On a racing drone, two battery leads rise behind the top deck. A part at the deck's tail must anchor them, so that unplugging never pulls on their solder joints or lets them swing into a propeller.

Datum: midway between two M3 screws, on the deck's upper face; x aft.
- Screws at y ±15.25, heads 5.7 mm across; they can clamp up to 3 mm.
- The deck is 38 mm wide, ends at x 3.75, and has a sharp edge.
- The leads are 4.2 mm thick and upright at x 7.6, y ±8.4. A cable tie, 2.5 mm wide and 0.9 mm thick, goes round both.
- A rubber pad on the deck, 2 mm thick and up to 23 mm wide, ends at x -1.5; the part may overlap it.
- 3,000 a year, outdoors.

The leads need an anchor that doesn't cut them, so the cap is soft TPU, injection-moulded. Its underside does the work. A channel 2.9 mm high runs round a bridge in the middle; the tie passes through it and out round both leads, and the pull goes through the cap into the two screws. The bridge reaches 1.65 mm past the deck's end, so the leads rest on TPU and not on the sharp edge. The tie also pulls each lead inward as hard as it presses it on the bridge. On a flat rear face they could slide together, by up to 6.3 mm each, and slacken the tie. So the bridge has a tongue between them, 2.5 mm high and reaching aft to x 8.6, which is 1 mm past the leads' middles and 1.1 mm short of the tie. It is 12.4 mm wide in a gap of 12.6 mm, so each lead has at most 0.1 mm of play.

A recess, 23.4 mm wide and 2 mm deep, takes the end of the rubber pad and holds it down. Under the screw heads 2.4 mm of TPU is clamped, in 5.9 mm counterbores.

The top is a low dome, 7.1 mm high in the middle, where it covers the channel, and about 3 mm at the sides. Channel and recess have 4° of draft, since steel slides closely past steel there. Cavity and core form everything without slides.

The model, in CadQuery:

```python
"""Tail cap. Origin on the deck's upper face, 71 mm ahead of the point midway between the screws; x points forward."""

from math import atan2, copysign, cos, radians, tan
import cadquery as cq

PAD_T = 2
STACK = 30.5
HALF = STACK / 2
END_X = 71
DECK_X, DECK_Y = 74.75, 19
CORED_HOLE = 3.4
DRAFT = 1
SHUT_OFF = 4
CAP_X, CAP_TAIL, CAP_SEAT, SCALLOP = -64.3, -77.6, 2.4, (-73.7, 10.4)  # the middle arc's tangents meet at CAP_TAIL
CROWN_X, CROWN = -74, [(0, 2.8, 7.1), (10, 2.7, 6.7), (15, 2.4, 5.6), (19.5, 1.6, 3)]  # rows of the cap's dome: y, height at its front edge, height at CROWN_X
PAD_END, PAD_RECESS = -69.5, 23.4
LEAD_D, LEAD_Y, LEAD_X, LEAD_TIE_Z = 4.2, 8.4, -78.6, 1.45  # the 12 AWG battery leads rise behind the tail cap
BRIDGE_X = -73
TIE_T = 0.9


def outline(corners, z, grow=0):
    """A polygon of corners (x, y) or (x, y, radius) at the height z, grown outward by `grow`."""
    points = [cq.Vector(c[0], c[1]) for c in corners]
    sense = copysign(1, sum(a.cross(b).z for a, b in zip(points, points[1:] + points[:1])))
    turns = []
    for before, point, after, corner in zip(points[-1:] + points, points, points[1:] + points[:1], corners):
        way_in, way_out = (point - before).normalized(), (after - point).normalized()
        turn = atan2(way_in.cross(way_out).z, way_in.dot(way_out))
        along = (way_in + way_out).normalized()
        left = cq.Vector(-along.y, along.x)
        point = point - left * (sense * grow / cos(turn / 2))
        radius = max(corner[2] + grow * sense * copysign(1, turn), 0.4) if len(corner) > 2 else 0
        reach = radius * abs(tan(turn / 2))
        turns.append((point - way_in * reach, point + left * copysign(radius / cos(turn / 2) - radius, turn), point + way_out * reach))
    last = turns[0][0]
    line = cq.Workplane("XY", origin=(0, 0, z)).moveTo(last.x, last.y)
    for start, middle, end in turns:
        if (start - last).Length > 1e-6:
            line = line.lineTo(start.x, start.y)
        if (end - start).Length > 1e-6:
            line = line.threePointArc((middle.x, middle.y), (end.x, end.y))
        last = end
    return line.close().val()


def flipped(corners):
    """The mirror image across the x axis, in the order that continues the outline."""
    return [(x, -y, *r) for x, y, *r in reversed(corners) if y]


def both_sides(corners):
    return corners + flipped(corners)


def drafted(corners, small, large, grow=0, angle=DRAFT):
    """A prism between two heights. At the height `small` it has the outline of `corners`; toward `large` it widens by `angle`."""
    wires = [outline(corners, z, grow + abs(z - small) * tan(radians(angle))) for z in (small, large)]
    return cq.Workplane(obj=cq.Solid.makeLoft(wires, True))


LEAD_LOOP = both_sides([(BRIDGE_X, LEAD_Y - 1, 2), (LEAD_X + LEAD_D / 2 + 0.8, LEAD_Y + LEAD_D / 2, 1), (LEAD_X - LEAD_D / 2, LEAD_Y + LEAD_D / 2, LEAD_D / 2)])  # inside of the leads' tie
CHANNEL_H = 2 * LEAD_TIE_Z


def cap_hollows():
    """What the tail cap's underside leaves free: a recess for the battery pad's end, and a channel for the leads' tie"""
    return (
        drafted(LEAD_LOOP, CHANNEL_H, 0, TIE_T + 0.3, SHUT_OFF)
        .cut(drafted(LEAD_LOOP, 0, CHANNEL_H, -0.25, SHUT_OFF))
        .union(drafted(both_sides([(CAP_X + 2, PAD_RECESS / 2), (PAD_END - 0.3, PAD_RECESS / 2 - 0.3, 1.5)]), PAD_T, 0, 0, SHUT_OFF))
    )


x, y = SCALLOP
plan = both_sides([(CAP_X, DECK_Y - 0.1, 0.6), (-DECK_X, DECK_Y - 0.1, 3.7), (-DECK_X, y + 1.5, 1.2), (x, y, 0.8), (CAP_TAIL, 0, 24)])

rows = []
for y, front, top in [(-y, *rest) for y, *rest in CROWN[:0:-1]] + CROWN:
    rows.append(
        cq.Workplane("XZ")
        .workplane(offset=y)
        .spline([(CAP_X + 0.2, front - 0.4), (CAP_X - 1, (2 * front + top) / 3), (CAP_X - 4, (front + 4 * top) / 5), (CROWN_X, top), (CAP_TAIL, top - 0.2)])
        .lineTo(CAP_TAIL, -1)
        .lineTo(CAP_X + 0.2, -1)
        .close()
        .val()
    )
cap = cq.Workplane(obj=cq.Solid.makeLoft(rows)).intersect(drafted(plan, CROWN[0][2] + 1, 0, -0.1))

rear, side = LEAD_X + LEAD_D / 2 + 0.1, LEAD_Y - LEAD_D / 2 - 0.1  # the bridge's rear face, and the side of its tongue
cap = cap.union(drafted(both_sides([(BRIDGE_X, LEAD_Y + 1), (rear, LEAD_Y + 1, 0.8), (rear, side, 2), (LEAD_X - 1, side, 0.8)]), CHANNEL_H - 0.4, 0))  # the bridge keeps the leads off the carbon edge, and its tongue keeps them apart
cap = cap.cut(cap_hollows())
cap = (
    cap.copyWorkplane(cq.Workplane("XY", origin=(0, 0, CROWN[0][2])))
    .pushPoints([(-END_X, HALF), (-END_X, -HALF)])
    .cboreHole(CORED_HOLE, 2 * 2.95, CROWN[0][2] - CAP_SEAT)
)

result = cap
```
